Inside each hub of a robot's lower arm, a corrugated 28 mm conduit must be held still while its free loop outside flexes. A saddle already supports it from below; this part closes over the top.

- Datum: the middle of the saddle's upper face, which is 62 mm long and 12 mm wide.
- The conduit's axis passes through the datum. Seen from above it runs across the 12 mm width, and it is tilted 20° to the face.
- The saddle's half bore is 27.5 mm in diameter.
- Two M5 cap screws with 8.5 mm heads pass down at ±25 mm along the length.
- The conduit must be squeezed, not cut.
- No moulds can be made for this part. 800 a year are needed.

The tilted bore decides the process. In a strap only 12 mm wide, a bore at 20° is awkward to machine, and a mould is ruled out, so I print it in PA12 powder. Nylon is also kind to the conduit's corrugations.

The bore is 27.5 mm like the saddle's, which squeezes the 28 mm conduit by 0.5 mm when the faces meet. Round it runs an arch 4 mm thick, tilted with the bore and trimmed to the saddle's 62 × 12 mm outline so that nothing overhangs. That trim alone would leave a sharp edge at both mouths of the bore, 70° at the crown on one side, and the conduit would chafe there as its loop flexes, so both edges are rounded to 1 mm. The saddle's half bore ends just as sharply under the conduit, and I ask its designer for the same 1 mm there.

At each end is a flat ear 8 mm high with a 5.5 mm hole. The arch reaches 17.75 mm from the middle, which leaves 3 mm between it and the screw head.

The part in FreeCAD (millimetres):

```python
"""Conduit strap, drawn in place on its saddle: z = 0 is the saddle's foot, and the brief's datum lies at z = 30. x runs along the 62 mm length."""

import FreeCAD as App
import Part
from FreeCAD import Vector

CLEAR = {3: 3.4, 4: 4.5, 5: 5.5, 6: 6.6, 8: 9, 10: 11, 12: 13}
HARNESS_D = 28
SADDLE_L = 62
SADDLE_W = 12
SADDLE_H = 30
SADDLE_TILT = 20
SADDLE_BORE = HARNESS_D - 0.5
SADDLE_SPOTS = [(-25, 0), (25, 0)]
STRAP_T = 4
STRAP_EAR = 8
STRAP_MOUTH_R = 1
# the quarter turn about the axis keeps the cylinders' seams below the strap
SADDLE_EYE = App.Placement(
    Vector(0, 0, SADDLE_H),
    App.Rotation(Vector(1, 0, 0), -90 - SADDLE_TILT) * App.Rotation(Vector(0, 0, 1), 90),
)


def centred(width, height, r, start, end):
    """An upright prism on a rounded rectangle about the z axis."""
    box = Part.makeBox(width, height, end - start, Vector(-width / 2, -height / 2, start))
    corners = [e for e in box.Edges if e.BoundBox.ZLength > (end - start) / 2]
    return box.makeFillet(r, corners)


def rod(d, start, end, placement):
    cylinder = Part.makeCylinder(d / 2, end - start, Vector(0, 0, start))
    return cylinder.transformed(placement.toMatrix())


def make_conduit_strap():
    strap = rod(SADDLE_BORE + 2 * STRAP_T, -20, 20, SADDLE_EYE)
    ears = Part.makeBox(2 * SADDLE_L, 2 * SADDLE_W, STRAP_EAR, Vector(-SADDLE_L, -SADDLE_W, SADDLE_H))
    strap = strap.fuse(ears).removeSplitter()
    strap = strap.common(centred(SADDLE_L, SADDLE_W, 3, SADDLE_H, 2 * SADDLE_H))
    strap = strap.cut(rod(SADDLE_BORE, -20, 20, SADDLE_EYE)).removeSplitter()

    mouths = []
    for y in (-SADDLE_W / 2, SADDLE_W / 2):
        crown = Part.Vertex(0, y, SADDLE_H + SADDLE_BORE / 2)
        mouths.append(min(strap.Edges, key=lambda e: e.distToShape(crown)[0]))
    strap = strap.Solids[0].makeFillet(STRAP_MOUTH_R, mouths)  # the conduit flexes against these edges

    for x, y in SADDLE_SPOTS:
        strap = strap.cut(Part.makeCylinder(CLEAR[5] / 2, STRAP_EAR, Vector(x, y, SADDLE_H)))
    return strap


result = make_conduit_strap()
Part.show(result)
```
